- Seal under the lower edge of a bolted metal plate, on a laminated spring that flexes at every step.
- It lies in a recess along the plate's lower edge, 5.5 mm high and 1.2 mm deep. The plate is 36 mm wide with its two lower corners rounded to 9 mm, so the recess is 34.6 mm at its widest.
- The recess is open below and at both ends. Along its top the plate's shoulder is rounded 1 mm.
- The spring's flat face closes the recess when the bolt is tightened.
- Movement: a few hundredths of a millimetre, in shear and in opening, at each of two million steps.
- Rain, grit, sea water and sweat.
- Glued to the plate only.
- One per foot, 2,000 feet a year.

A seal that has to follow a moving face needs squeeze in hand. At 1.5 mm thick in a 1.2 mm recess, the strip is pressed by 0.3 mm, a fifth of its thickness. That is many times the few hundredths by which the joint opens, so it stays shut. Rubber keeps its volume, and the open edges and the rounded shoulder give it somewhere to bulge.

EPDM stands up to salt water and weather. The outline simply follows the recess, 5.5 mm high with the two 9 mm corners, so the strip is cut from sheet on a steel-rule die with no further work.

The model, in build123d:

```python
"""Plate strip. Fills the backing plate's rebate; drawn free, the bolt squeezes it by a fifth."""

from build123d import *

SEAT_BACK = -17
PLATE_W = 36
PLATE_H = 33
PLATE_R = 9
REBATE_H = 5.5
STRIP_T = 1.5
REBATE_END = SEAT_BACK + REBATE_H


def plate_outline():
    with BuildSketch() as outline:
        with Locations((0, SEAT_BACK + PLATE_H / 2)):
            RectangleRounded(PLATE_W, PLATE_H, PLATE_R)
    return outline.sketch


outline = plate_outline()
with BuildPart() as strip:
    with BuildSketch():
        add(outline)
        with Locations((0, REBATE_END)):
            Rectangle(PLATE_W, PLATE_H, align=(Align.CENTER, Align.MAX), mode=Mode.INTERSECT)
    extrude(amount=STRIP_T)

result = strip.part
```
